- Motor gear of a micro aeroplane's propeller drive, at 4 to 1.
- Datum: the motor's front face; distances run forward.
- Motor shaft: 1.0 mm, smooth, 5 long. A boss 2.5 across stands 0.5 proud of the face.
- Mating gear: acetal, 36 teeth, module 0.3, 20° pressure angle, profile shift -0.25, lying from 2.4 to 4.2. Centres 6.78.
- Up to 43,000 rpm; 1.5 mN m when the propeller is blocked.
- It must stay on the shaft without a key or screw, and be fitted with a hand press.
- 50,000 a year, at very low cost.

Four to one against 36 teeth means 9 teeth, with a pitch diameter of only 2.7 mm. So few teeth are thin at the root. A profile shift of +0.25 thickens them and matches the mating gear's -0.25.

When blocked, the teeth carry 1.5 / 1.35 = 1.1 N. Over 1.8 mm of contact, with the load at the tip, that is roughly 14 MPa at a tooth's root, which nylon bears easily. Nylon also runs quietly on acetal without grease, and moulding makes teeth and bore in one shot.

The bore is 0.96 mm, so it grips the 1.0 mm shaft by 0.04 mm. At the root 0.57 mm of wall remains round it to hold that grip.

It is 3 mm wide, more than the mating gear. Set from 1.8 to 4.8 mm ahead of the motor, it overlaps that gear by 0.6 mm at each side, so the press needn't stop exactly.

The part in build123d (millimetres):

```python
"""Pinion. z = 0 is its front end, 4.8 mm ahead of the motor's front face; z runs aft, toward the motor."""

import math
from build123d import *

MODULE = 0.3
PINION_TEETH = 9
SHIFT = 0.25
PINION_THIN = 0.02
MOTOR_SHAFT_D = 1
PRESS = 0.04
PINION_W = 3
UP = (Align.CENTER, Align.CENTER, Align.MIN)


def gear_outline(teeth, shift, thin):
    """Involute teeth at 20 degrees, one of them on +x."""
    pitch, pressure = MODULE * teeth / 2, math.radians(20)
    base, tip, root = pitch * math.cos(pressure), pitch + MODULE * (1 + shift), pitch - MODULE * (1.25 - shift)
    thick = MODULE * (math.pi / 2 + 2 * shift * math.tan(pressure)) - thin

    def point(r, tooth, side):
        roll = math.acos(min(base / r, 1))
        half = thick / (2 * pitch) + math.tan(pressure) - pressure - math.tan(roll) + roll
        angle = 2 * math.pi * tooth / teeth + side * half
        return r * math.cos(angle), r * math.sin(angle)

    start = max(base, root)
    with BuildSketch() as outline:
        with BuildLine():
            for k in range(teeth):
                for side in (-1, 1):
                    ThreePointArc(*[point(r, k, side) for r in (start, (start + tip) / 2, tip)])
                    if start > root:
                        Line(point(root, k, side), point(start, k, side))
                Line(point(tip, k, -1), point(tip, k, 1))
                Line(point(root, k, 1), point(root, k + 1, -1))
        make_face()
    return outline.sketch


with BuildPart() as pinion:
    extrude(gear_outline(PINION_TEETH, SHIFT, PINION_THIN), amount=PINION_W, dir=(0, 0, 1))
    Cylinder((MOTOR_SHAFT_D - PRESS) / 2, PINION_W, align=UP, mode=Mode.SUBTRACT)

result = pinion.part
```
